On an outrunner motor, this part joins the turning bell to the shaft and drives the propeller. It transmits 1.2 N·m, 1.75 at peak, at 8,000 rpm.

Heights are along the shaft from the end of its 10.4 mm collar.

- Shaft: 8 mm, with a 3 mm cross hole at 9.5.
- Bell: bore 49.6 mm, ending at height 3; 55 mm across at the root of its ribs.
- Propeller: seats at height 17.5 on a face up to 24 mm across. It is driven by two 3 mm pins on a 7.5 mm radius, 6 mm deep in its hub.
- Spinner: 52 mm across, sits at height 5.5. Its slotted skirt ends in a foot, 43.6 to 46.7 mm across and 2 mm deep, that must not spread at speed.
- Four M3 screws behind the windings, 18.5 mm from the axis, must be reachable with a 2 mm key.

The motor needs cooling air. 400 a year.

A propeller at 8,000 rpm must run true, so bore, boss and front face are turned in one chucking from 6061 aluminium. The bore is reamed to 8 mm. The spigot is turned in a second chucking, 0.08 mm over the bell's bore, for a press fit.

The boss is 22 mm across and ends at height 17.5, where the propeller seats. A 3 mm cross hole takes the shaft's pin. Two through holes at 7.5 mm radius take the drive pins, each loaded with 1.75 / 0.015 = 117 N. They stand square to the cross pin, so the holes miss each other.

A groove 2.2 mm deep in the face takes the spinner's foot. Its outer wall stands 0.15 mm from the foot and stops it from spreading. Six 8 mm vents on an 18 mm radius let air through, and a key reaches the motor's screws by them.

The part in CadQuery (millimetres):

```python
"""Bell cap. z runs from the motor's mounting face; the end of the shaft's collar, where heights start, lies at z = 62.5."""

import cadquery as cq

SIDES = {1: "Port", -1: "Starboard"}
SHAFT_D = 8
BELL = (7, 65.5)
BELL_ROOT = 55
BELL_SEAT = 49.6
CAP_Z = 62.5
CAP_FACE = 68
CAP_BOSS = 22
PROP_Z = 80
VENT_R, VENT_D, VENTS, CROSS_PIN_Z, DRIVE_PIN_R = 18, 8, 6, 72, 7.5
PIN_D = 3
SPINNER = [(26, 68), (25.4, 78), (23.6, 88), (19.8, 99), (13, 110), (4.5, 120)]  # radius, z
SPINNER_GROOVE = (20.3, 23.5)
GROOVE_DEPTH = 2.2


def cap_profiles():
    """Radius and z of the propeller's side and of the spigot, each from its free end."""
    seat, boss, rim = BELL_SEAT / 2 + 0.04, CAP_BOSS / 2, BELL_ROOT / 2
    return ([(boss - 0.5, PROP_Z), (boss, PROP_Z - 0.5), (boss, CAP_FACE), (SPINNER[0][0], CAP_FACE), (rim, BELL[1] + 1), (rim, BELL[1])],
            [(seat - 0.5, CAP_Z), (seat, CAP_Z + 0.5), (seat, BELL[1])])


face, spigot = cap_profiles()
cap = (
    cq.Workplane("XZ")
    .polyline([(SHAFT_D / 2, PROP_Z), *face, *spigot[::-1], (SHAFT_D / 2, CAP_Z)])
    .close()
    .revolve(360, (0, 0), (0, 1))
)
vents = (
    cq.Workplane("XY", origin=(0, 0, CAP_Z))
    .polarArray(VENT_R, 30, 360, VENTS)
    .circle(VENT_D / 2)
    .extrude(CAP_FACE - CAP_Z)
)
groove = (
    cq.Workplane("XY", origin=(0, 0, CAP_FACE))
    .circle(SPINNER_GROOVE[1])
    .circle(SPINNER_GROOVE[0])
    .extrude(-GROOVE_DEPTH)
)
cross_pin = cq.Workplane("YZ", origin=(0, 0, CROSS_PIN_Z)).circle(PIN_D / 2).extrude(15, both=True)
drive_pins = (
    cq.Workplane("XY", origin=(0, 0, CAP_Z))
    .pushPoints([(0, s * DRIVE_PIN_R) for s in SIDES])
    .circle(PIN_D / 2)
    .extrude(PROP_Z - CAP_Z)
)

result = cap.cut(vents).cut(groove).cut(cross_pin).cut(drive_pins)
```
